- Purpose: holds a gear motor in line with the backstop and cord drum of a prosthetic hand, and keeps the backstop's ring in its cup.
- Datum: motor axis, z from the top face of the bearing carrier below.
- Carrier: cup 21 mm, open upward; the ring in it ends at z −1.1. Three M2 screws pass down through it, on a 27 mm circle at 40, 140 and 300°.
- Motor: 22 mm across and 63 mm tall; pilot 14 × 1 mm; three M2 threads, 4 mm deep, on a 19 mm circle at 30, 150 and 270°; shaft tip 4.8 mm below its face.
- On the shaft: a claw, 13.6 mm across, up to z 1.6. The cam under it ends at z −2.2.
- Frame legs stand beside it, 23.6 mm apart along x (0°), from y −10.5 to −1.5.
- Motor torque: up to 1.7 N m.
- 100 a year.

Two heights set the thickness. The shaft's tip must clear the cam, and the motor's pilot must clear the claw. A plate of 2.7 mm leaves 0.1 mm at both.

A 1 mm spigot fits the carrier's cup, and a 14 mm bore takes the motor's pilot, so cup and motor share one axis. The spigot ends 0.1 mm above the backstop's ring and shuts it in.

The motor is screwed on first, from below. Its countersunk heads would touch the carrier's rim, so each lies in a 6 mm recess that reaches 0.2 mm above that rim. An M2 × 6 screw then has 3.5 mm in the motor's thread. At 1.7 N m the three share 1,700 / 9.5 = 179 N, or 60 N each.

The carrier's screws are countersunk from above, in ears that bring their heads just outside the motor. The plate has flats 23.4 mm apart to pass the legs. It is milled from 7075, light and stiff enough at this thickness, and anodised.

CAD program (CadQuery, mm):

```python
"""Motor plate. It centres the motor on the carrier's cup, and shuts the backstop ring in. The carrier's top face is at z 67.7 here."""

import math
import cadquery as cq

CLEARANCE = {2: 2.2, 2.5: 2.7, 3: 3.2}
SINK = 2.24  # ISO 10642 head in screw diameters
RUN = 0.03
LEAD_IN = 0.3
CORNER = 1.25


def polar(radius, degrees):
    return radius * math.cos(math.radians(degrees)), radius * math.sin(math.radians(degrees))


MOTOR_CIRCLE = 19
MOTOR_Z = 70.4
MOTOR_SCREWS, MOTOR_SCREW_ROOM = [polar(MOTOR_CIRCLE / 2, a) for a in (30, 150, 270)], (6, 0.2)
STACK_D, STACK_BORE, STACK_CIRCLE, STACK_EAR, STACK_ANGLES = 24.2, 14, 27, 5.4, (40, 140, 300)  # clear of the frame's legs and the drum's cord
STACK_SCREWS = [polar(STACK_CIRCLE / 2, a) for a in STACK_ANGLES]
RING_Z = (61.6, 66.6)
CARRIER_TOP = 67.7
CUP_D = 21
MOTOR_BAY = 11.8


def level(z):
    return cq.Workplane("XY", origin=(0, 0, z))


def stack_plate(z, thickness, play=0.1):
    """The motor plate, and the carrier below it, from above: round, with flats for the frame's legs and an ear for each screw."""
    body = level(z).circle(STACK_D / 2).extrude(thickness)
    body = body.intersect(level(z).rect(2 * (MOTOR_BAY - play), STACK_CIRCLE).extrude(thickness))
    for angle in STACK_ANGLES:
        ear = (
            level(z)
            .center(*polar(STACK_CIRCLE / 4, angle))
            .slot2D(STACK_CIRCLE / 2 + STACK_EAR, STACK_EAR, angle)
            .extrude(thickness)
        )
        body = body.union(ear)

    def in_corner(edge):
        c = edge.Center()
        return abs(math.hypot(c.x, c.y) - STACK_D / 2) < 0.01 and abs(c.x) < MOTOR_BAY - 0.2

    return body.edges("|Z").filter(in_corner).fillet(CORNER)


PLATE_FOOT, MOTOR_SCREW_Z = RING_Z[1] + 0.1, CARRIER_TOP + MOTOR_SCREW_ROOM[1]

spigot = (
    level(PLATE_FOOT)
    .circle((CUP_D - RUN) / 2)
    .extrude(CARRIER_TOP - PLATE_FOOT)
    .faces("<Z")
    .chamfer(LEAD_IN)
)
screw_room = (
    level(PLATE_FOOT)
    .pushPoints(MOTOR_SCREWS)
    .circle(MOTOR_SCREW_ROOM[0] / 2)
    .extrude(MOTOR_SCREW_Z - PLATE_FOOT)
)
plate = stack_plate(CARRIER_TOP, MOTOR_Z - CARRIER_TOP).union(spigot).cut(screw_room)

# The stack's screws and the central bore go in from the top
plate = (
    plate.copyWorkplane(level(MOTOR_Z))
    .pushPoints(STACK_SCREWS)
    .cskHole(CLEARANCE[2], 2 * SINK, 90)
)
plate = (
    plate.copyWorkplane(level(MOTOR_Z))
    .pushPoints([(0, 0)])
    .cskHole(STACK_BORE, STACK_BORE + 2 * LEAD_IN, 90)
)

# The motor's screws go in from below, so this workplane faces down and its y is reversed
underside = cq.Workplane(cq.Plane(origin=(0, 0, MOTOR_SCREW_Z), xDir=(1, 0, 0), normal=(0, 0, -1)))
plate = (
    plate.copyWorkplane(underside)
    .pushPoints([(x, -y) for x, y in MOTOR_SCREWS])
    .cskHole(CLEARANCE[2], 2 * SINK, 90)
)

result = plate
```
